Design the body of a pool robot's dirt basket: at least 3.5 L with its lid, 1 kg of wet leaves and sand. It lifts out upward, by a handle on the lid. 30,000 a year.

Datum: floor midway between the axles; z up, rear +y; mm.
- Rests at z 25 on ribs at x ±89.5.
- Drops over an inlet spout 140 × 25, y 67–92, top z 38.
- An inlet flap closes on z 40; screws (2.9) at y 59, x 0 and ±50.
- Lid meets it at z 180: 3 mm pins at y 34.5, between x 109 and 125 each side; clasp catches at z 156, rear centre. Lid opens 190° and needs a stop.
- Shell rails at x ±35, y 148.8 guide it.
- A 0.3 mm filter sleeve lines the walls.
- Room: x ±128, y 36–151, and from y 29 above z 165. Less at the foot, where horns on the ribs leave y 41–140.5, and at x ±96–108 above z 178, where the hinge arms of the robot's lid reach y 37.6.

Chlorinated water; it gets knocked out against bins.

Owners will bang this basket empty, so it is PP: tough, light and indifferent to chlorine. The walls are 2 mm thick and cut into a frame, with six windows in each long side and four in each end. The sleeve lies in a 0.3 mm recess inside and is welded to the bars.

The body widens upward, so it leaves both mould and robot easily. Inside it is about 248 × 100 × 153 mm, or 3.8 L before the inlet and the lid.

The inlet opens downward in a funnel that flares 5 mm over 9 mm of height, so the basket finds the spout by itself. A ledge above it lands on the spout's rim.

The handle is on the lid, so the load passes through the two hinge pins and a wedge-shaped catch at z 156. Ribs under the hinge stop the open lid 18 mm from the pins, which keeps the stop force low. Two ribs at the rear run on the shell's rails.

The part in CadQuery (millimetres):

```python
"""Basket. Frame with windows all round. Its chimney opens downward in a funnel, and a ledge in it lands on the throat."""

import math
import cadquery as cq

DRAFT = 0.6
PILOT = {2.2: 1.7, 2.9: 2.3, 3.5: 2.8, 4.2: 3.3}
BOSS = {2.2: 4.8, 2.9: 6.2, 3.5: 7.4, 4.2: 8.6}
THROAT, THROAT_Z = (70, 67, 92), 38  # half width, front, rear
RAIL_X = 35
BASKET_Z = (25, 180)
BASKET_WALL = 2
BASKET_FOOT, BASKET_MOUTH, BASKET_R = (125, 41.5, 140), (126.5, 39, 148), 12  # half width, front, rear
CLASP_Z = 156
BASKET_HINGE, BASKET_OPEN, BASKET_STOP = (34.5, BASKET_Z[1]), 190, 18  # the stops meet so far from the pin
KNUCKLE_D, KNUCKLE_X = 8, ((108.9, 113.4), (113.7, 120.2), (120.5, 124.9))  # basket, lid, basket
CHIMNEY_Z, FUNNEL, INLET_SCREWS = THROAT_Z + BASKET_WALL, (5, 9), [(x, 59) for x in (-50, 0, 50)]  # the funnel's flare and height
MESH_T = 0.3


def lean(length, draft=DRAFT):
    return abs(length) * math.tan(math.radians(draft))


def section(half, front, rear, r, more, z):
    """A rounded rectangle at height z, moved outward on every side."""
    return (
        cq.Sketch()
        .rect(2 * (half + more), rear - front + 2 * more)
        .vertices()
        .fillet(r + more)
        .moved(cq.Location((0, (front + rear) / 2, z)))
    )


def blend(*sections):
    """Lofts straight from one section to the next."""
    return cq.Workplane("XY").placeSketch(*sections).loft(ruled=True)


def pad(points, x0, x1):
    """Extrudes an outline of (y, z) from x0 to x1."""
    return cq.Workplane("YZ", origin=(x0, 0, 0)).polyline(points).close().extrude(x1 - x0)


def boss(places, d, z0, z1):
    """Round posts of diameter d at their tip z1, wider by the draft at their root z0."""
    post = cq.Solid.makeCone(
        d / 2 + lean(z1 - z0), d / 2, abs(z1 - z0), cq.Vector(0, 0, z0), cq.Vector(0, 0, math.copysign(1, z1 - z0))
    )
    return cq.Workplane("XY").pushPoints(places).eachpoint(lambda loc: post.moved(loc))


def pilot(places, size, mouth, end):
    """Drafted holes for thread-forming screws of that size, with the pilot's diameter at half their depth."""
    return boss(places, PILOT[size] - lean(end - mouth), mouth, end)


def throat(more, z):
    return section(*THROAT, 4, more, z)


def basket_size(z):
    t = (z - BASKET_Z[0]) / (BASKET_Z[1] - BASKET_Z[0])
    return [a + (b - a) * t for a, b in zip(BASKET_FOOT, BASKET_MOUTH)]


def basket_body(inset, z0, z1):
    return blend(*[section(*basket_size(z), BASKET_R, -inset, z) for z in (z0, z1)])


def panes(outlines):
    """Windows of (u0, u1, v0, v1) with rounded corners."""
    windows = cq.Sketch()
    for u0, u1, v0, v1 in outlines:
        windows = windows.push([((u0 + u1) / 2, (v0 + v1) / 2)]).rect(u1 - u0, v1 - v0)
    return windows.reset().vertices().fillet(2)


MESH_Z, PANE_ROWS = BASKET_Z[0] + 10, ((42, 100), (107, 170))
LONG_PANES = [(x0, x1, *zs) for x0, x1 in ((-108, -41), (41, 108)) for zs in PANE_ROWS] + [(-29, 29, *PANE_ROWS[0]), (-29, 29, PANE_ROWS[1][0], CLASP_Z - 7)]
END_PANES = [(y0, y1, *zs) for y0, y1 in ((60, 90), (97, 127)) for zs in PANE_ROWS]
STOP_Y = BASKET_HINGE[0] + lean(BASKET_STOP, (BASKET_OPEN - 180) / 2) - lean(BASKET_STOP)  # the stop ribs' faces, at the pin

# Floor, chimney and hinge
(low, top), (hy, hz), r, (flare, rise) = BASKET_Z, BASKET_HINGE, KNUCKLE_D / 2, FUNNEL

# stop ribs, in line with the end walls
stop_x0, stop_x1 = KNUCKLE_X[2][0] + 0.15, KNUCKLE_X[2][1] - 0.15
side = (
    cq.Workplane("XY", origin=((stop_x0 + stop_x1) / 2, (STOP_Y + hy + 14) / 2, top))
    .rect(stop_x1 - stop_x0, hy + 14 - STOP_Y)
    .extrude(-BASKET_STOP - 4, taper=DRAFT)
)
side = side.union(
    pad([(hy, hz), (hy, hz - r + 0.2), (BASKET_MOUTH[1] + 1.2, hz - 11), (BASKET_MOUTH[1] + 1.2, hz)], *KNUCKLE_X[0])
)
for x0, x1 in KNUCKLE_X[::2]:
    side = side.union(cq.Workplane("YZ", origin=(x0, 0, 0)).moveTo(hy, hz).circle(r).extrude(x1 - x0))
side = side.union(
    pad([(144, top), (BASKET_MOUTH[2], top), (BASKET_MOUTH[2] - 0.4, 140), (144, 118)], RAIL_X - 1, RAIL_X + 1)
)  # run on the shell's rails

basket = basket_body(0, low, top).union(side).union(side.mirror("YZ"))
basket = basket.cut(basket_body(BASKET_WALL, low + BASKET_WALL, MESH_Z))
basket = basket.cut(basket_body(BASKET_WALL - MESH_T, MESH_Z, top))
basket = basket.cut(cq.Workplane("XZ").placeSketch(panes(LONG_PANES)).extrude(-160))
basket = basket.cut(cq.Workplane("YZ", origin=(-130, 0, 0)).placeSketch(panes(END_PANES)).extrude(260))

basket = basket.union(blend(throat(flare + 1.8, low + 1), throat(2.1, low + rise + 0.6), throat(2, CHIMNEY_Z)))
basket = basket.union(boss(INLET_SCREWS, BOSS[2.9], low + 1, CHIMNEY_Z))
basket = basket.cut(blend(throat(flare, low), throat(-0.05, low + rise), throat(-0.15, THROAT_Z)))
basket = basket.cut(blend(throat(-2.9, THROAT_Z), throat(-2.9 - lean(CHIMNEY_Z - THROAT_Z, 1), CHIMNEY_Z)))
basket = basket.cut(pilot(INLET_SCREWS, 2.9, CHIMNEY_Z, CHIMNEY_Z - 7))

wall_y = basket_size(CLASP_Z)[2]
basket = basket.union(
    pad([(wall_y - 1, CLASP_Z), (BASKET_MOUTH[2] + 2, CLASP_Z), (BASKET_MOUTH[2] + 2, CLASP_Z + 1), (wall_y - 0.5, CLASP_Z + 7)], -5.5, 5.5)
)
basket = basket.cut(cq.Workplane("YZ", origin=(-130, 0, 0)).moveTo(hy, hz).circle(3.25 / 2).extrude(260))

result = basket
```
